Two spinning discs clean a ship's hull but leave a strip between them, x −38 to +38. A fixed row of water jets must clean it. x runs from the centre plane, y astern of the discs' axes, z up from the hull (mm).

- Nozzles: bought, M6, 6 mm stud, 8 mm hexagon, 4 mm head with face seal. Each passes 3.7 L/min and pushes back with 12.5 N. 30 L/min are available. They work 20 to 30 from the hull, square to it.
- Feed: hose union with G1/4 stud, 12 long, from above; 220 bar.
- Support: a 4 mm steel plate, top at z 16, rear edge at y 142, with M5 threads at x ±14, y 131.
- Room: a column ends at y 111; behind y 142 the discs' covers leave x ±68, and their rims ±52 below z 16.
- Nothing lower than z 12.
- Seawater. 30 a year.

The flow allows eight nozzles. At 12 mm pitch they reach x ±42, 4 mm past the strip at each side, and leave room for a key on the hexagons. Their tips are 26 mm above the hull.

A 6 mm gallery feeds them all. It is drilled from both ends and closed by M8 × 1 plugs. A boss in the middle takes the G1/4 port. There the wall is thinnest, 3.4 mm, and 22 MPa gives about 56 MPa of hoop stress against 205 of yield.

The row hangs behind the plate, so the recoil tips it. A foot reaches forward to the two screws, and each is pulled with 100 × 30 / 9 / 2 = 167 N. A lip, 96 mm long, lies against the plate's rear edge and keeps the row square.

All this is milled from one bar of 316, in two set-ups on a five-axis mill. No weld lies in the pressure path.

The part in CadQuery (millimetres):

```python
"""Jet bar. Port G1/4 to ISO 1179. The gallery is drilled from both ends, and plugged."""

import cadquery as cq

SIDES = (-1, 1)
UP = (0, 0, 1)
DOWN = (0, 0, -1)
PITCH = {3: 0.5, 4: 0.7, 5: 0.8, 6: 1, 8: 1.25, 10: 1.5}
CLEAR = {3: 3.4, 4: 4.5, 5: 5.5, 6: 6.6, 8: 9, 10: 11}
G14 = (13.157, 1.337)


def mirrored(half):
    """An outline from its right half."""
    return half + [(-x, y) for x, y in half[::-1]]


def both(*spots):
    return [(s * x, y) for s in SIDES for x, y in spots]


def drilling(at, along, wall, d, depth):
    """The room that a drill and a tap leave."""
    room = (
        cq.Workplane("XZ")
        .polyline([(0, 0), *wall, (d / 2, depth), (0, depth + 0.3 * d)])
        .close()
        .revolve(360, (0, 0, 0), (0, 1, 0))
    )
    return room.val().moved(cq.Plane(origin=at, normal=along).location)


def tapped(at, along, size, depth, pitch=None):
    """A tapped hole, drilled three pitches deeper."""
    lead = pitch or PITCH[size]
    d = round((size - lead) * 20) / 20
    tap_depth = round(depth, 1)
    wall = [(size / 2, 0), (size / 2, tap_depth), (d / 2, tap_depth)]
    return drilling(at, along, wall, d, round(depth + 3 * lead, 1))


def plain(at, along, d, depth):
    return drilling(at, along, [(d / 2, 0)], d, depth)


RIM_Z = 12  # over plate edges, welds and barnacles of 6
RIM_T = 4
BRIDGE_HALF = 142
SHROUD_FOOT = RIM_Z + RIM_T
STUD_L = 12
JET_COUNT = 8
JET_PITCH = 12
JET_THREAD = 6
JET_STUD_L = 6
JET_BAR_HALF, JET_BAR_W, JET_BAR_ZS, JET_BOSS_HALF, JET_BOSS_Z = 56, 20, (30, 50), 12, 60
JET_FOOT_HALF, JET_FOOT_L, JET_FOOT_T, JET_FOOT_R = 22, 20, 8, 10
JET_LIP_HALF, JET_LIP_T, JET_LIP_Z = 48, 4, RIM_Z + 1  # the lip lies against the bridge's rear edge
JET_Y, JET_BAR_SCREWS = BRIDGE_HALF + JET_BAR_W / 2, both((14, BRIDGE_HALF - 11))
GALLERY_D, GALLERY_Z, GALLERY_THREAD, GALLERY_PLUG_L = 6, 42, (8, 1), 8

JET_XS = [JET_PITCH * (k - (JET_COUNT - 1) / 2) for k in range(JET_COUNT)]
JET_FOOT = mirrored([
    (JET_FOOT_HALF, BRIDGE_HALF - JET_FOOT_L),
    (JET_FOOT_HALF, BRIDGE_HALF),
    (JET_LIP_HALF, BRIDGE_HALF),
    (JET_LIP_HALF, BRIDGE_HALF + JET_LIP_T),
])
GALLERY_ENDS = [((s * JET_BAR_HALF, JET_Y, GALLERY_Z), (-s, 0, 0)) for s in SIDES]
JET_BAR_HOLES = [
    plain(*GALLERY_ENDS[0], GALLERY_D, 2 * JET_BAR_HALF),
    *[tapped(*end, GALLERY_THREAD[0], GALLERY_PLUG_L + 1.5, GALLERY_THREAD[1]) for end in GALLERY_ENDS],
    tapped((0, JET_Y, JET_BOSS_Z), DOWN, G14[0], STUD_L + 2.1, G14[1]),
    *[tapped((x, JET_Y, JET_BAR_ZS[0]), UP, JET_THREAD, JET_STUD_L + 1.5) for x in JET_XS],
    *[plain((*p, SHROUD_FOOT), UP, CLEAR[5], JET_FOOT_T + 1) for p in JET_BAR_SCREWS],
]

low, high = JET_BAR_ZS
ON_BRIDGE = (True, False, False)

beam = cq.Workplane(origin=(0, BRIDGE_HALF, low)).box(2 * JET_BAR_HALF, JET_BAR_W, high - low, centered=ON_BRIDGE)
boss = cq.Workplane(origin=(0, BRIDGE_HALF, low)).box(2 * JET_BOSS_HALF, JET_BAR_W, JET_BOSS_Z - low, centered=ON_BRIDGE)
lip = cq.Workplane(origin=(0, BRIDGE_HALF, JET_LIP_Z)).box(2 * JET_LIP_HALF, JET_LIP_T, low - JET_LIP_Z, centered=ON_BRIDGE)
foot = (
    cq.Workplane(origin=(0, 0, SHROUD_FOOT))
    .polyline(JET_FOOT)
    .close()
    .extrude(JET_FOOT_T)
    .edges("|Z")
    .edges(cq.selectors.BoxSelector(
        (-JET_FOOT_HALF - 1, BRIDGE_HALF - 1, SHROUD_FOOT),
        (JET_FOOT_HALF + 1, BRIDGE_HALF + 1, SHROUD_FOOT + JET_FOOT_T),
    ))
    .fillet(JET_FOOT_R)
)

bar = beam.union(boss).union(lip).union(foot)
for hole in JET_BAR_HOLES:
    bar = bar.cut(cq.Workplane(obj=hole))

result = bar
```
